- A smooth face for a rubber lip to rub on, where a robot joint turns against the next link.
- The housing's end face is the datum, z 0, with z pointing into the housing. It is 115 mm across with a 110 mm bore, opened to 111.7 mm for the first 2.1 mm.
- An O-ring, 109 x 1.5 mm, lies in that opening. It has to seal this part to the housing and keep it from turning.
- The rubber lip presses on the outer face near its rim and slides at up to 0.18 m/s, dry or wet with coolant.
- A clamp ring turns with the next link, its near face at z −1.5.
- No other load. 15,000 pieces a year.

Rubber sliding on a painted casting would wear through the coat. Acetal slides well dry, isn't harmed by coolant, and at 15,000 a year suits injection moulding.

The clamp ring leaves only 1.5 mm, so the rubbing flange is 1 mm thick and keeps 0.5 mm clear. It is 115 mm across, flush with the housing.

A spigot, 109.4 mm outside and 1.5 mm thick, carries the O-ring. The gap to the 111.7 mm opening is 1.15 mm, which squeezes the 1.5 mm cord by nearly a quarter. That seals the ring and holds it against the lip's drag, with no screws or glue. The spigot is 3.2 mm long and so reaches past the opening into the 110 mm bore, with 0.3 mm of play all round. A chamfer at its tip leads it through the O-ring, and a 0.6 mm radius strengthens its root.

The model, in CadQuery:

```python
"""Large wear ring."""

import cadquery as cq

r = 57.5
gear_d = 110
LEAD_IN = 0.5
WEAR_T = 1
WEAR_PLAY = 0.3
WEAR_SPIGOT = (1.5, 3.2)
WEAR_ROOT = 0.6

# An O-ring round its spigot seals it to the housing, and holds it against the lip's drag.
seat = gear_d / 2 - WEAR_PLAY
wall, length = WEAR_SPIGOT

result = (
    cq.Workplane("XZ")
    .moveTo(seat - wall, -WEAR_T)
    .lineTo(r, -WEAR_T)
    .lineTo(r, 0)
    .lineTo(seat + WEAR_ROOT, 0)
    .tangentArcPoint((-WEAR_ROOT, WEAR_ROOT), relative=True)
    .lineTo(seat, length - LEAD_IN)
    .lineTo(seat - LEAD_IN, length)
    .lineTo(seat - wall, length)
    .close()
    .revolve(360, (0, 0, 0), (0, 1, 0))
)
```
